- Catch that keeps a jack's folded crank from swinging open in the van.
- It hooks on a fixed rivet dome: 14 mm across, 4 mm high, 8.1 mm spherical radius, standing on a flat wall.
- It's carried by the crank's 9.5 mm steel rod. Folded, the rod's axis passes 29.5 mm from the dome's axis and 4.4 mm out from the wall.
- The rod springs it on to the dome with roughly 30 N. A light pull at the grip must free it.
- It must snap on without the driver's aiming it, and last ten years in the damp.
- 200,000 a year.

The dome is already a good catch, so the eye is only a flat plate with a hole. An 11 mm hole seats on the dome 1.9 mm off the wall, and the dome's top stands 2.1 mm into it. That holds against shaking, while the spherical sides let it ride off when the grip is pulled. The flat face round the hole slides up the dome as the crank closes, so nobody has to aim it.

It's 2.66 mm S355, cut in one stroke of a compound die, welded to the rod and zinc plated with it. The disc is 25 mm across, leaving a rim 7 mm wide, well over the sheet's thickness, so it pierces cleanly.

The neck narrows toward the rod and ends 24.7 mm from the hole's centre. That is the 29.5 mm to the rod's axis less the rod's radius, so it touches the rod for welding along both sides.

The part in OpenSCAD (millimetres):

```openscad
// Eye. The stowing catch: as the crank folds, its face rides up the dome of a base rivet, until the dome snaps into its hole.

$fn = 96;

THICK = 2.66;  // 12 gauge
CORNER_R = 1.3;
EYE_D = 25;
EYE_TAPER = 18;
EYE_HOLE = 11;
EYE_NECK = 24.7;

eps = 0.01;

// the flanks leave the rim at a tangent and lean in to the neck
corner_y = EYE_NECK - CORNER_R;
corner_x = (EYE_D / 2 - CORNER_R - corner_y * sin(EYE_TAPER)) / cos(EYE_TAPER);

module eye() {
    difference() {
        linear_extrude(THICK)
            hull() {
                circle(d = EYE_D);
                for (side = [-1, 1])
                    translate([side * corner_x, corner_y])
                        circle(r = CORNER_R);
            }
        translate([0, 0, -eps])
            cylinder(d = EYE_HOLE, h = THICK + 2 * eps);
    }
}

eye();
```
